A conduit feeds the tool of a robot arm in a free loop. It has to leave the forearm high up, or it rubs on the wrist.

Datum: the centre of four M8 threads on top of the forearm, at ±89 mm along it and ±28 mm across. Each pair lies on a level pad, 26 mm long and 80 mm wide.

- The conduit clamp's foot sits 207 mm ahead of the datum and 239 mm above the pads, tilted up 28° toward the front.
- The foot measures 26 × 80 mm and has two M6 screws, 66 mm apart across the arm. The conduit's axis is 52 mm above the foot.
- The loop pulls with up to 100 N in any direction as the wrist turns.
- The nuts must be reachable from below.
- Dust and chips; 3,000 a year.

The clamp sits ahead of the pads and well above them, so the bracket has to rise and then lean forward. One strip of mild steel S235, 5 mm thick and 92 mm wide, does this with three bends. It is laser-cut, bent on a brake and powder coated.

The foot spans both pads, 228 mm long, with four 9 mm holes. The strip then rises about 145 mm, slopes forward at 44° and ends in a 56 mm lip at 28° for the clamp. Two 6.6 mm holes go through the lip, with open space below for the nuts.

A 100 N pull acts about 300 mm from the front screws: 30 N m. The section there is (92 − 18) × 5² / 6 = 308 mm³, so 97 MPa against a yield of 235. The strip will sway with the loop, and how far is to be tested.

CAD program (CadQuery, mm):

```python
"""Bundle bracket. x points forward and z up; the origin lies level with the pads, 501 mm behind the datum."""

from math import cos, radians, sin
import cadquery as cq

Z = cq.Vector(0, 0, 1)
CLEARANCE = {4: 4.5, 5: 5.5, 6: 6.6, 8: 9, 10: 11, 12: 13.5, 16: 17.5}


def polar(radius, angle):
    return cq.Vector(radius * cos(radians(angle)), radius * sin(radians(angle)))


def pair(pitch):
    return [-pitch / 2, pitch / 2]


SHEET_CORNER = 5
CLAMP_BOLT, CLAMP_PITCH = 6, 66
FOREARM_PADS = (412, 590, 756)
PAD_BOLT, PAD_PITCH = 8, 56
BUNDLE_KNEE, BUNDLE_RISE, BUNDLE_LIP = cq.Vector(604, 145), 44, 28
BUNDLE_TIP = BUNDLE_KNEE + polar(106, BUNDLE_RISE)
THICKNESS, WIDTH = 5, 92
# corners of the underside in x, z
PATH = [cq.Vector(394, 0), cq.Vector(622, 0), BUNDLE_KNEE, BUNDLE_TIP, BUNDLE_TIP + polar(56, BUNDLE_LIP)]


def fold(t, width, path):
    """A strip bent along its path with an inside radius of one thickness; the metal lies to the left of the path."""
    ways = [(b - a).normalized() for a, b in zip(path, path[1:])]
    over, bends = [], []
    for point, a, b in zip(path, ways[:1] + ways, ways + ways[-1:]):
        bend = a.cross(b).z
        other = point + Z.cross(a + b) * (t / (1 + a.dot(b)))
        over.append(other)
        if abs(bend) > 1e-6:
            inside, outside = (other, point) if bend > 0 else (point, other)
            bends += [(inside, t), (outside, 2 * t)]

    strip = (
        cq.Workplane("XZ")
        .polyline([(p.x, p.y) for p in path + over[::-1]])
        .close()
        .extrude(width / 2, both=True)
    )
    for corner, radius in bends:
        nearest = cq.selectors.NearestToPointSelector((corner.x, 0, corner.y))
        strip = strip.edges("|Y").edges(nearest).fillet(radius)
    return (
        strip.edges()
        .filter(lambda e: e.geomType() == "LINE" and abs(e.Length() - t) < 1e-4)
        .fillet(SHEET_CORNER)
    )


pad_holes = (
    cq.Workplane("XY")
    .pushPoints([(x, y) for x in FOREARM_PADS[:2] for y in pair(PAD_PITCH)])
    .circle(CLEARANCE[PAD_BOLT] / 2)
    .extrude(THICKNESS)
)

clamp_at = BUNDLE_TIP + polar(34, BUNDLE_LIP)
along = polar(1, BUNDLE_LIP)
lip = cq.Plane(origin=(clamp_at.x, 0, clamp_at.y), xDir=(along.x, 0, along.y), normal=(-along.y, 0, along.x))
clamp_holes = (
    cq.Workplane(lip)
    .pushPoints([(0, y) for y in pair(CLAMP_PITCH)])
    .circle(CLEARANCE[CLAMP_BOLT] / 2)
    .extrude(THICKNESS)
)

result = fold(THICKNESS, WIDTH, PATH).cut(pad_holes).cut(clamp_holes)
```
